The steel doors of our lab cabinet are shallow trays, open at the back. Design the lining that closes the tray and carries the hinges.

The tray is 597 wide, 616 high and 18 deep outside, in 1.2 mm sheet, so 594.6 x 613.6 inside. Take positions from its outer hinge edge and its mid-height. Two concealed hinges have 35 mm cups, 14 deep, centred 20.5 from the edge and 235 above and below the middle. Each is held by two 4.2 mm tapping screws, 48 apart vertically and 26.5 from the edge. Near the opposite edge a recessed pull reaches 14 back from the tray's front face. A finished door weighs about 75 N, which makes each hinge pull or push with some 46 N. There are two doors, hung left and right: 1,200 linings a year. The back is seen whenever a door is open, and gets wiped.

Closing the tray with a second, shallower tray makes the door a stiff box and puts metal where the hinge screws need it. The lining is 1.2 mm DC01, cut by laser and folded, 594 x 613 to go between the door's flanges, and is welded in before coating. That gives it 0.3 mm of play on every side. Folded trays vary by some tenths of a millimetre, so at the full 594.6 x 613.6 many linings wouldn't go in.

Three edges have 15 mm flanges. With the lining flush at the back of an 18 mm door, they end 1.8 mm short of the front skin, so they don't mark it. The sheet itself clears the pull by 2.8 mm.

The hinge edge stays flat. The 35.2 mm cup holes come within 1.4 mm of it, and a bend would take up 2.4 mm, so a flange there would run into the holes.

The screws cut their own thread in 3.2 mm holes. All holes are symmetrical about mid-height, so one lining turned round serves both doors.

CAD program (CadQuery, mm):

```python
"""Door lining.

The origin is the middle of its back face, not the door's hinge edge.
The hinge edge lies toward -X, the height runs along Y, and the flanges
rise along +Z, toward the door's front skin.
"""

import cadquery as cq

T = 1.2  # all steel panels; every bend has an inside radius of one thickness
DOOR_T, DOOR_W, DOOR_H = 18, 597, 616
PLAY = 0.3  # on every side, between the lining and the door's flanges
PILOT = 3.2
HINGE_DZ = 235
CUP_D = 35
CUP_EDGE = 3
CUP_X = -DOOR_W / 2 + CUP_EDGE + CUP_D / 2
CUP_HOLES = [(CUP_X, y) for y in (-HINGE_DZ, HINGE_DZ)]
CUP_SCREWS = [(CUP_X + 6, y + dy) for _, y in CUP_HOLES for dy in (-24, 24)]

length, width = DOOR_W - 2 * (T + PLAY), DOOR_H - 2 * (T + PLAY)
edge = DOOR_T - 3
x, y = length / 2, width / 2

# sheet with its north and south edges folded up
lining = (
    cq.Workplane("YZ", origin=(-x, 0, 0))
    .moveTo(-y, edge)
    .vLineTo(2 * T)
    .tangentArcPoint((2 * T, -2 * T))
    .hLineTo(y - 2 * T)
    .tangentArcPoint((2 * T, 2 * T))
    .vLineTo(edge)
    .hLine(-T)
    .vLineTo(2 * T)
    .tangentArcPoint((-T, -T))
    .hLineTo(-y + 2 * T)
    .tangentArcPoint((-T, T))
    .vLineTo(edge)
    .close()
    .extrude(length - 2 * T)
)

# east edge
east = (
    cq.Workplane("XZ")
    .moveTo(x - 3 * T, 0)
    .hLine(T)
    .tangentArcPoint((2 * T, 2 * T))
    .vLineTo(edge)
    .hLine(-T)
    .vLineTo(2 * T)
    .tangentArcPoint((-T, -T))
    .hLine(-T)
    .close()
    .extrude(y - 2 * T, both=True)
)

# holes for the hinge cups and their screws
result = (
    lining.union(east)
    .copyWorkplane(cq.Workplane("XY"))
    .pushPoints(CUP_HOLES)
    .circle((CUP_D + 0.2) / 2)
    .cutThruAll()
    .copyWorkplane(cq.Workplane("XY"))
    .pushPoints(CUP_SCREWS)
    .circle(PILOT / 2)
    .cutThruAll()
)
```
